We want a dark, glossy trim panel on the front and rear of a serving robot, just below its glass cabin, where shoes and chair legs would soon mark the painted shell.

It is bonded to the shell's end face, which is 460 mm wide and 86 mm high and leans by 1 degree. A 10 mm rounding runs round the sides and bottom of that face, so about 440 x 76 mm of it is flat. The shell's two lower corners have a radius of 62 mm, and the panel should follow them with an even painted border. It may stand up to 5 mm proud. There is no load beyond wiping, mop splashes and light knocks. Two go on each robot, so 2,000 a year.

The face is flat, so the panel can be flat too. I cut it by laser from 3 mm black acrylic: the colour goes right through, the surface is glossy without paint, and the laser leaves a clean edge. There is no tool to pay for, and front and rear use the same piece.

Its width of 434 mm keeps 3 mm inside the flat area at each side, so the bond doesn't follow the rounding there. The lower corners have a 49 mm radius, on the same centres as the shell's 62 mm corners, so the painted border is an even 13 mm. A panel 78 mm high with 55 mm corners would let it narrow from 13 mm at the side to 8 mm at the bottom.

The outline is 73 mm high, and the upper edge has a shallow notch, 230 mm wide and 5 mm deep. Adhesive over the flat area holds it, so no screw heads collect dirt. The lower edge stops 3 mm short of the shell's bottom rounding, so the panel lies wholly on the flat area. Carried down to 86 mm, level with the shell's underside, it would hang over that rounding, and the gap behind it would open to 10 mm and collect dirt.

The model, in FreeCAD:

```python
"""Sill panel, drawn upside down: its upper edge lies on y = 0, and its bonded face on z = 0."""

import FreeCAD as App
import Part
from FreeCAD import Vector

FASCIA_W = 434
SILL_PANEL_H = 73  # ends 3 above the shell's bottom rounding
SILL_PANEL_R = 49  # the shell's 62, less an even border of 13
PANEL_T = 3
SILL_NOTCH = (230, 5)


def upright_edges(shape):
    return [e for e in shape.Edges if abs(e.CenterOfMass.z - PANEL_T / 2) < 0.01]


def end_panel(height, radius):
    outline = Part.makeBox(FASCIA_W, height, PANEL_T, Vector(-FASCIA_W / 2, 0, 0))
    corners = [e for e in upright_edges(outline) if e.CenterOfMass.y > height / 2]
    return outline.makeFillet(radius, corners)


panel = end_panel(SILL_PANEL_H, SILL_PANEL_R)
notch = Part.makeBox(
    SILL_NOTCH[0], 2 * SILL_NOTCH[1], PANEL_T + 2,
    Vector(-SILL_NOTCH[0] / 2, -SILL_NOTCH[1], -1),
)
notch = notch.makeFillet(4, upright_edges(notch))

result = panel.cut(notch)
Part.show(result)
```
